Each wheel of a small robot turns on a stub axle in a fixed bronze bush with a 6 mm bore, and the axle also links the wheel to a belt pulley inside the body. Taking the bush's inner end as zero and outward as positive, in mm, the bush ends at 8; the wheel's 5.1 mm square socket runs from 9.2 to 14.2 and is held by an M3 × 6 screw with a washer; the pulley's 5.1 mm square socket runs from −5.6 to −1.9. A 3 mm motor shaft may reach through the pulley to −1.8. The axle must stay put endwise, come out for repair, and carry 17 N at 15.2 and 0.18 N m, indoors. The yearly need is 200.

A long-lived running surface in bronze and a thread for repeated wheel changes both point to steel. I take 303 stainless, which cuts freely and needs no plating. The axle is turned from both ends, then its squares are milled.

The journal is 5.95 mm for the 6 mm bore. A collar, 8 mm across and 1 mm thick, stops it outside the bush and is the wheel's shoulder too. At the inner end a 5 mm groove takes an E-clip, with 0.2 mm of play at each end of the bush.

Both squares are 5 mm across flats. Sharp corners would measure 7.1 mm across, so they stay round at the journal's 5.95 mm, and the inner square passes through the bush. A hole 3.3 mm wide and 4.2 mm deep clears the motor shaft's tip. The outer end is tapped M3, 7 mm deep.

Bending at the bush's mouth is 17 × 7.2 = 122 N mm. On 19 mm³ that is about 6 MPa, so the interfaces set the sizes, not strength.

CAD program (build123d, mm):

```python
"""Axle. About z, which is the distance from the robot's middle. The E-clip and the collar hold it in its bush both ways."""

from build123d import *

AXLE_D, COLLAR_D, COLLAR_T, AXLE_CHAMFER, END_PLAY = 5.95, 8, 1, 0.6, 0.2
SQUARE = 5
RIM_SQUARE_L = 5
SHAFT_ROOM_D = 3.3
SHAFT_ROOM_L = 4.2
BUSH_L = 8
CLIP_GROOVE_D = 5
CLIP_GROOVE_W = 0.75
CLIP_SLOT_DEPTH = 1.6
WHEEL_SCREW_D = 3
TAP_DRILL, TAP_L, TAP_DRILL_L = 2.5, 7, 8.5
SOCKET_DEPTH = 3.7
HALF_W, WALL = 24, 3
INNER = HALF_W - WALL
GAP = 0.3
PULLEY_OUT = INNER - GAP
AXLE_IN = PULLEY_OUT - SOCKET_DEPTH + GAP
BUSH_IN = INNER + CLIP_SLOT_DEPTH
BUSH_OUT = BUSH_IN + BUSH_L
CLIP_OUT, COLLAR_IN = BUSH_IN - END_PLAY, BUSH_OUT + END_PLAY
HUB_IN = COLLAR_IN + COLLAR_T
AXLE_OUT = HUB_IN + RIM_SQUARE_L
FLIP = Rot(180, 0, 0)


def outline(*points):
    """A face through the points, whichever way round they run."""
    points = [Vector(p) for p in points]
    area = sum(a.cross(b).Z for a, b in zip(points, points[1:] + points[:1]))
    with BuildSketch() as face:
        Polygon(*(points if area > 0 else points[::-1]), align=None)
    return face.sketch


r, c, groove_in = AXLE_D / 2, AXLE_CHAMFER, CLIP_OUT - CLIP_GROOVE_W
with BuildPart() as axle:
    with BuildSketch(Plane.XZ):
        add(outline((0, AXLE_IN), (r - c, AXLE_IN), (r, AXLE_IN + c), (r, groove_in), (CLIP_GROOVE_D / 2, groove_in), (CLIP_GROOVE_D / 2, CLIP_OUT), (r, CLIP_OUT),
                    (r, COLLAR_IN), (COLLAR_D / 2, COLLAR_IN), (COLLAR_D / 2, HUB_IN), (r, HUB_IN), (r, AXLE_OUT - c), (r - c, AXLE_OUT), (0, AXLE_OUT)))
    revolve(axis=Axis.Z)
    # Squares for the pulley and the rim
    for start, length in ((AXLE_IN, SOCKET_DEPTH), (HUB_IN, RIM_SQUARE_L)):
        with BuildSketch(Plane.XY.offset(start)):
            Circle(COLLAR_D / 2)
            Rectangle(SQUARE, SQUARE, mode=Mode.SUBTRACT)
        extrude(amount=length, mode=Mode.SUBTRACT)
    # Room for the tip of a motor's shaft, and the thread for the wheel screw
    with Locations(Pos(0, 0, AXLE_IN) * FLIP):
        Hole(SHAFT_ROOM_D / 2, SHAFT_ROOM_L)
    with Locations((0, 0, AXLE_OUT)):
        Hole(TAP_DRILL / 2, TAP_DRILL_L)
        Hole(WHEEL_SCREW_D / 2, TAP_L)

result = axle.part
```
